The carriage lifts a manipulator's cross slides along two rods. Datum: axis of the 48 mm bellows passing through, y to the back.

- Guide sleeves, 28.58 mm outside, at x ±31.75, y 84; lead nut, 21.9 mm, at y 89, its three M3 screws on 28.5 mm.
- Two X rails on top, 100 mm long, holes at y ±57.5, x ±12.5 and ±37.5. The rear rail's back, at y 61, is the reference. Moving rails run just inside them.
- A bar with the front rail's preload screws: M4 at x ±35, y -66.
- Braces from the sleeves: M4 from below at x ±45, y -16.6.
- X micrometer bracket on the right side, x 50.8: M5 at y ±6.35. A pointer shares that side, at y 63.5. The carriage also slides past a fixed scale there, 19.05 mm wide, at y 82, its back at x 50.8.
- Four 8 mm pins hang from the slides at x ±24, y ±22.5. They must stop at 12.7 mm in every direction.

The load is 230 N on the axis. The unit may weigh 8 kg and is baked at 180 °C. We build 100 yearly.

One flat plate, 101.6 x 177.8 x 12.7 mm, carries everything. In aluminium it weighs about 0.34 kg; in steel it would be 1 kg of an 8 kg unit.

The opening for the bellows is also the stop. It is 81.4 x 78.4 mm, with corner arcs of 16.7 mm: 12.7 mm of travel plus the pin's radius. The arcs are centred on the pins, so diagonal moves stop at 12.7 mm too.

The plate grips each sleeve over only 12.7 mm. Half of 230 N x 89 mm would press that grip's edges with 810 N, so the side bars have M4 threads for the braces. A 1 mm slit behind each sleeve, closed by an M4 screw, clamps it without play.

The rear rail lies against two dowels. Strips 0.4 mm deep keep the moving rails from rubbing, and a 0.5 mm recess in the side clears the scale.

Rail seats, opening, sleeve bores and nut bore are milled in one set-up, so they agree. The slits come last, and the plate is anodised.

CAD program (OpenSCAD, mm):

```openscad
// Carriage. Origin on the bellows' axis.

$fn = 96;
eps = 0.01;

XY_TRAVEL = 12.7;  // each way from the middle
PLATE = 12.7;
WIDTH = 101.6;
EDGE = 0.5;  // countersink round the braces' threads
BREAK = 0.3;  // lead-in of the sleeve and nut bores
SLIT = 1.0;
PRESS = 0.02;
PITCH = [[3, 0.5], [4, 0.7]];
CLEARANCE_M4 = 4.5;
COUNTERBORE_M4 = 7.6;
M3_TAP = 7;
ROD_X = 31.75;
ROD_Y = 84;
CARRIAGE_FRONT = -71;
CARRIAGE_L = 177.8;
CARRIAGE_BACK = CARRIAGE_FRONT + CARRIAGE_L;
CLAMP_TAP = 9;
CLAMP_Y = 102;
HEAD_SINK_M4 = 4.5;
SLEEVE_D = 28.6;
BRACE_SPLAY = 7.5;
BRACE_SCREW_AT = 101.5;
SCREW_Y = 89;
NUT_D = 22;
NUT_BOLT_CIRCLE = 28.5;
SCALE_Y = 82;
SCALE_RELIEF = 0.5;  // in the carriage's side, where it passes the scale
SCALE_RELIEF_W = 21;
POINTER_Y = 63.5;
RAIL_PAIR = 18;
RAIL_HOLES = [-37.5, -12.5, 12.5, 37.5];
RAIL_HOLE_OFF = 5.5;
X_WAY = 52;
RAIL_RELIEF = 0.4;  // under the moving rails
RAIL_RELIEF_W = 10;
DOWEL_D = 3;
DOWEL_AT = 25;
GIB_BAR_Y = -66;
GIB_BAR_SCREW_X = 35;
STOP_PIN_D = 8;
STOP_PIN_X = 24;
STOP_PIN_Y = 22.5;
STOP_ARC = XY_TRAVEL + STOP_PIN_D / 2;
BRACKET_SCREW_OFF = 6.35;

SIDES = [-1, 1];
X_DOWELS = [for (s = SIDES) [s * DOWEL_AT, X_WAY + (RAIL_PAIR + DOWEL_D) / 2]];
GIB_BAR_HOLES = [for (s = SIDES) [s * GIB_BAR_SCREW_X, GIB_BAR_Y]];
RODS = [for (s = SIDES) [s * ROD_X, ROD_Y]];
NUT_SCREW_ANGLES = [90, 210, 330];
BRACE_SCREWS = [for (s = SIDES) [
    s * (ROD_X + BRACE_SCREW_AT * sin(BRACE_SPLAY)),
    ROD_Y - BRACE_SCREW_AT * cos(BRACE_SPLAY)
]];
X_OUTER_HOLES = [for (s = SIDES, x = RAIL_HOLES) [x, s * (X_WAY + RAIL_HOLE_OFF)]];

mid = PLATE / 2;

module at(places) {
    for (p = places) translate(p) children();
}

// Places a tool at x on side s, pointing inward
module from_side(s, x, y) {
    translate([s * x, y, mid]) rotate([0, -s * 90, 0]) children();
}

module drill(d, depth) {
    translate([0, 0, -eps]) cylinder(d = d, h = depth + eps);
}

module drill_through(d) {
    drill(d, PLATE + eps);
}

module countersink(d) {
    translate([0, 0, -eps]) cylinder(r1 = d / 2 + eps, r2 = d / 4, h = d / 4 + eps);
}

// A bore that fits, with its lead-in.
module seat(d) {
    drill_through(d);
    translate([0, 0, -eps])
        cylinder(r1 = d / 2 + BREAK + eps, r2 = d / 2 - BREAK, h = 2 * BREAK + eps);
}

// A thread at its major diameter; the tap drill goes three pitches deeper.
module tap_blind(size, depth) {
    pitch = lookup(size, PITCH);
    drill(size - pitch, depth + 3 * pitch);
    drill(size, depth);
}

module counterbore_m4(depth, sink) {
    drill(CLEARANCE_M4, depth);
    drill(COUNTERBORE_M4, sink);
}

module outline() {
    difference() {
        translate([-WIDTH / 2, CARRIAGE_FRONT]) square([WIDTH, CARRIAGE_L]);
        offset(r = STOP_ARC) square([2 * STOP_PIN_X, 2 * STOP_PIN_Y], center = true);
        at(RODS) translate([-SLIT / 2, 0]) square([SLIT, CARRIAGE_BACK - ROD_Y + eps]);
    }
}

module carriage() {
    difference() {
        linear_extrude(PLATE) outline();

        at(RODS) seat(SLEEVE_D);
        translate([0, SCREW_Y]) seat(NUT_D);
        for (s = SIDES)
            translate([-WIDTH / 2 - eps, s * (X_WAY - RAIL_RELIEF_W / 2) - RAIL_RELIEF_W / 2, PLATE - RAIL_RELIEF])
                cube([WIDTH + 2 * eps, RAIL_RELIEF_W, RAIL_RELIEF + eps]);
        translate([WIDTH / 2 - SCALE_RELIEF, SCALE_Y - SCALE_RELIEF_W / 2, -eps])
            cube([2 * SCALE_RELIEF, SCALE_RELIEF_W, PLATE + 2 * eps]);

        at(X_OUTER_HOLES) drill_through(CLEARANCE_M4);
        at(X_DOWELS) drill_through(DOWEL_D - PRESS);
        at(concat(GIB_BAR_HOLES, BRACE_SCREWS)) drill_through(4);  // M4 through
        at(BRACE_SCREWS) translate([0, 0, PLATE]) mirror([0, 0, 1]) countersink(4 + 2 * EDGE);
        for (a = NUT_SCREW_ANGLES)
            translate([NUT_BOLT_CIRCLE / 2 * cos(a), SCREW_Y + NUT_BOLT_CIRCLE / 2 * sin(a)])
                tap_blind(3, M3_TAP);

        for (s = SIDES) {
            // M5 through to the opening: for the micrometer bracket on the right, spare on the left
            for (t = SIDES) from_side(s, WIDTH / 2, t * BRACKET_SCREW_OFF) drill(5, PLATE);
            // A screw across each slit clamps the sleeve
            from_side(s, WIDTH / 2, CLAMP_Y) counterbore_m4(WIDTH / 2 - ROD_X, HEAD_SINK_M4);
            from_side(s, ROD_X, CLAMP_Y) tap_blind(4, CLAMP_TAP);
        }
        from_side(1, WIDTH / 2, POINTER_Y) tap_blind(3, M3_TAP);
    }
}

carriage();
```
